One pin carries each control surface of a small delta aircraft. Staff must be able to draw it out at the wing tip, at the field, and push it back through holes they can't see.

Offsets along the hinge axis, from the aircraft's centreline:

- Blind bearing, bore 1.55 mm, from 109.8 to 117.8.
- Control surface bearings, bore 1.55 mm, at 118 to 126 and 306.8 to 314.8.
- Tip bearing, bore 1.55 mm, at 315 to 323.
- Guides of 1.8 mm bore at 148 and 235.
- Wing tip, end face at 340: a groove 1.8 mm wide runs 12 mm from the axis, forward and 12° downward, its floor at offset 336.5. Over the first 4 mm the floor ramps up from 333.5, to clear a bend. A 2 mm screw 9 mm forward of the axis, level with it, has the underside of its 3.8 mm head at 338.2, partly over the groove.

The pin must not turn or creep out. Radial load is up to 19 N. It is used outdoors in dry weather. Yearly need: 200.

The bearings call for a straight 1.5 mm wire with 0.05 mm of play. Spring steel music wire comes hard and straight, so it can be pushed through 200 mm of hidden bores without taking a set. At 19 N the shear is 19 / 1.77 = 11 MPa, so strength isn't the issue.

The only forming step is one bend. The straight part runs 226.35 mm to the middle of the leg, which puts the inner end at offset 111, clear of the blind bore's bottom by 1.2 mm. The leg reaches 10.5 mm along the groove, past the screw's shank with 0.12 mm between them. It lies in the groove with 0.1 mm below it and 0.1 mm under the screw head, so the head stops the pin from coming out and the groove stops it from turning. The leg lies 1.9 mm below the tip's end face, too deep for fingers. With the screw out, a pick in the 1.5 mm of groove beyond the leg's end lifts it, and then the leg is the handle.

The bend's centreline radius is 3 mm, twice the wire. Both ends have a 0.4 mm chamfer to find each next bore.

CAD program (CadQuery, mm):

```python
"""Hinge pin. Music wire along z, from its inner end at z = 0, which is offset 111; the leg points along x. With the keeper screw out, it is drawn by its bent leg to change an elevon"""

import cadquery as cq

LEAD_IN = 0.4  # chamfer on both ends
HALF_SPAN = 340
HINGE_WIRE = 1.5
END_PLAY = 0.2
KEEPER_SEAT = HALF_SPAN - 1.8
HINGE_PIN_FROM = 111
HINGE_LEG = 10.5
HINGE_BEND = 3
HINGE_PIN_LENGTH = KEEPER_SEAT - END_PLAY / 2 - HINGE_WIRE / 2 - HINGE_PIN_FROM

path = (
    cq.Workplane("XZ")
    .moveTo(0, 0)
    .lineTo(0, HINGE_PIN_LENGTH - HINGE_BEND)
    .tangentArcPoint((HINGE_BEND, HINGE_PIN_LENGTH), relative=False)
    .lineTo(HINGE_LEG, HINGE_PIN_LENGTH)
)

pin = (
    cq.Workplane("XY")
    .circle(HINGE_WIRE / 2)
    .sweep(path)
    .faces("%PLANE")
    .edges()
    .chamfer(LEAD_IN)
)

result = pin
```
